- The disc turns an eccentric's fast orbit into slow rotation, 59 to 1. Two work half a turn apart in each reducer.
- Outside it: 60 fixed pins of 5 mm on a 140 circle.
- In its middle: a caged roller bearing, 50 × 70 × 16, on an eccentric with 0.9 mm throw. The rollers run directly in the disc.
- Through it: eight rollers of 21 mm on a 102 circle, first at 22.5°, which take the torque out.
- Axial room 16.2 mm, between flat faces.
- Load: 425 N m at the rated torque, 700 N m at peak, up to 980 if the pair shares badly.
- Play at lobes and rollers 0.005 mm.
- Greased. The fitter must see which way the eccentric points after the disc covers it.
- Quantity: 400 a year.

Rolling contact on the lobes and in the bore asks for through-hardened bearing steel, 100Cr6. The disc is milled, hardened and ground. The lobes need a jig grinder, because the quench moves them by more than the 0.005 mm play.

With 60 pins, 59 lobes give the ratio. The outline is the path of a pin's centre less the pin's radius and the play, so many pins bear together. I estimate 13, at about 1,400 MPa under 425 N m. Pressure grows with the root of the load at most, so 980 N m gives no more than 2,130 MPa; hardened 100Cr6 takes about 4,000 MPa before the rolling faces dent.

The disc is 16 mm thick, which leaves 0.2 mm axial play. The bore is 70 mm. The eight holes are 22.8 mm: the 21 mm roller plus twice the throw. Between hole and bore 4.6 mm of steel remains, and 4.2 mm between hole and lobe root.

The crests are chamfered 0.5 mm on the face that leads in among the pins. A 3 mm hole at 61 mm radius, in line with a lobe root, marks the eccentric's direction.

The model, in build123d:

```python
"""Cycloid disc. The lobes are true cycloids, jig-ground after hardening; about 13 pins bear, at 1400 MPa under half the rated torque. The crests are chamfered on the face that leads in."""

import math
from build123d import *

MATCHED = 0.005  # play of the reducer's lobes, pins and rollers, which are paired by size groups; 2.3 arc minutes of backlash in all
EDGE = 0.5  # lead-in and edge break
RATIO = 59
RING_PINS = RATIO + 1
PIN_CIRCLE = 140
PIN_D = 5
THROW = 0.9
DISC_T = 16
DISC_BORE = 70
LOBE_POINTS = 32  # through which the curve of one lobe is laid; they crowd toward the roots
INDEX_D, INDEX_R = 3, 61  # this hole points the way of the disc's own cam
DRIVE_PINS = 8
DRIVE_CIRCLE = 102
ROLLER_D = 21


def polar(r, angle):
    return r * math.cos(math.radians(angle)), r * math.sin(math.radians(angle))


def circle_of(count, d, first=0):
    return [polar(d / 2, first + 360 * k / count) for k in range(count)]


DRIVE_PLACES = circle_of(DRIVE_PINS, DRIVE_CIRCLE, 180 / DRIVE_PINS)
DISC_HOLE_D = ROLLER_D + 2 * THROW


def chamfered(corners):
    """For each (diameter, z, chamfer) corner of a closed section, its one or two (radius, z) points."""
    flat = [Vector(c[0] / 2, c[1]) for c in corners]
    beside = lambda k: (flat[k - 1], flat[(k + 1) % len(flat)])
    cut = [[p + (n - p).normalized() * c[2] for n in beside(k)] if len(c) > 2 else [p] for k, (p, c) in enumerate(zip(flat, corners))]
    return [[(p.X, p.Y) for p in points] for points in cut]


def half_section(outside, inside=None):
    """Sketch to revolve about Z."""
    inside = inside or [(0, outside[0][1]), (0, outside[-1][1])]
    with BuildSketch(Plane.XZ) as section:
        Polygon(*[p for points in chamfered(outside + inside[::-1]) for p in points], align=None)
    return section.sketch


def from_above(z, points):
    return [Pos(x, y, z) for x, y in points]


def from_below(z, points):
    return [Pos(x, y, z) * Rot(180, 0, 0) for x, y in points]


def lobe_point(part, stock=0):
    """The disc's outline, that many lobes on from the root on +X: the path of a pin's centre, less the pin."""
    t = 2 * math.pi * part / RATIO
    big, small = complex(math.cos(t), math.sin(t)), complex(math.cos(RING_PINS * t), math.sin(RING_PINS * t))
    normal = PIN_CIRCLE / 2 * big - THROW * RING_PINS * small
    point = PIN_CIRCLE / 2 * big - THROW * small - (PIN_D / 2 + MATCHED - stock) * normal / abs(normal)
    return point.real, point.imag


CREST_D = 2 * math.hypot(*lobe_point(0.5))

parts = [math.sin(math.pi / 2 * n / LOBE_POINTS) ** 2 for n in range(1, LOBE_POINTS)]
with BuildLine() as lobe:
    ThreePointArc(lobe_point(-parts[0]), lobe_point(0), lobe_point(parts[0]))
    Spline(*[lobe_point(part) for part in parts])
with BuildPart() as disc:
    with BuildSketch():
        make_face([edge.rotate(Axis.Z, 360 * k / RATIO) for k in range(RATIO) for edge in lobe.edges()])
    extrude(amount=DISC_T)
    revolve(half_section([(CREST_D + 2, 0), (CREST_D + 2, DISC_T, 1 + EDGE)]), Axis.Z, mode=Mode.INTERSECT)
    for holes, d in (([(0, 0)], DISC_BORE), (DRIVE_PLACES, DISC_HOLE_D)):
        with Locations(*from_above(DISC_T, holes), *from_below(0, holes)):
            CounterSinkHole(d / 2, d / 2 + EDGE, counter_sink_angle=90)
    with Locations((INDEX_R, 0)):
        Hole(INDEX_D / 2)

result = disc.part
```
